An aluminium door, 212 mm wide and 317 mm long with its tails, slides 139 mm under the ceiling of a plate reader's dark box, and a guide along each side, 400 a year, must carry it, stop it at both ends and let no light past its edge. Measured from the door's side edge and the ceiling, the door's underside runs 4.3 mm down and its highest parts are 4 mm thick; the ceiling has M3 threads 5.2 mm outside the edge, 46 and 219 mm either side of the guide's middle. Microplates rise 5.8 mm inside the edge, and a motor passes 7.3 mm below the ceiling; a hand's 100 N on the door puts 77 N on the nearer guide, 64 mm from one screw and 109 mm from the next.

The door runs dry on this part, so I chose acetal, milled from 6 mm sheet. It must be black, as natural white acetal lets light through. A channel 4.3 mm deep leaves 0.3 mm above the door's thickest parts and 0.3 mm beside its edge. Light has to turn through those gaps.

The ledge under the door is 1.7 mm thick and reaches 5 mm inward, just short of the rising plates. The channel is 317 + 139 = 456 mm long, and its closed ends stop the door both ways. Both ends are alike, so it fits either side.

At 6 mm thick, the guide clears the passing motor by 1.3 mm. Screw heads are therefore countersunk.

The weak spot is the stretch between screws. A hand's load bends it with 77 x 64 x 109 / 173 = 3,100 N mm. The body's section modulus is 9.7 x 6² / 6 = 58 mm³, so the stress is 53 MPa, close to what acetal bears. This must be tested.

CAD program (build123d, mm):

```python
"""Door guide."""

from build123d import *

DOWN = (0, 0, -1)
RIGHT = (1, 0, 0)
REAR = (0, 1, 0)
CUT = Mode.SUBTRACT
CLEARANCE = {3: 3.4, 4: 4.5, 6: 6.6}


def facing(out, points):
    """Places for screws and holes whose heads look along out."""
    return [Location(Plane(point, x_dir=REAR if out[0] else RIGHT, z_dir=out)) for point in points]


def span(size, middle=0):
    return middle - size / 2, middle + size / 2


SLAB = 6
CEILING = 117
DOOR = (212, 146)
DOOR_T = 4
DOOR_TRAVEL = 139
DOOR_TAIL = 244
DOOR_GAP = 0.3
GUIDE_LEDGE = 5
DOOR_Z = CEILING - DOOR_GAP - DOOR_T
GUIDE_RUN = DOOR[1] / 2 + DOOR_TAIL + DOOR_TRAVEL
GUIDE_SCREWS = facing(DOWN, [(5.2, y, -SLAB) for y in (-219, -46, 46, 219)])


def block(x, y, z, radius=0, mode=Mode.ADD):
    """A box between pairs of coordinates, with its upright edges rounded."""
    box = Solid.make_box(*(abs(b - a) for a, b in (x, y, z)), Plane((min(x), min(y), min(z))))
    add(box.fillet(radius, box.edges().filter_by(Axis.Z)) if radius else box, mode=mode)


def rod(d, start, end, places=((0, 0),), mode=Mode.ADD):
    """A cylinder along the z of each place."""
    with Locations(*places), Locations((0, 0, (start + end) / 2)):
        Cylinder(d / 2, abs(end - start), mode=mode)


def clear(places, m, grip, sunk=False):
    """Clearance holes under screw heads, countersunk for ISO 10642 if sunk."""
    rod(CLEARANCE[m], 0, -grip, places, CUT)
    if sunk:
        with Locations(*places):
            Cone(0, 1.15 * m, 1.15 * m, align=(Align.CENTER, Align.CENTER, Align.MAX), mode=CUT)


with BuildPart() as guide:
    block((-GUIDE_LEDGE, 10), span(GUIDE_RUN + 12), (-SLAB, 0))
    block((-10, DOOR_GAP), span(GUIDE_RUN), (DOOR_Z - CEILING, 0), 2.1, CUT)
    clear(GUIDE_SCREWS, 3, SLAB, sunk=True)

result = guide.part
```
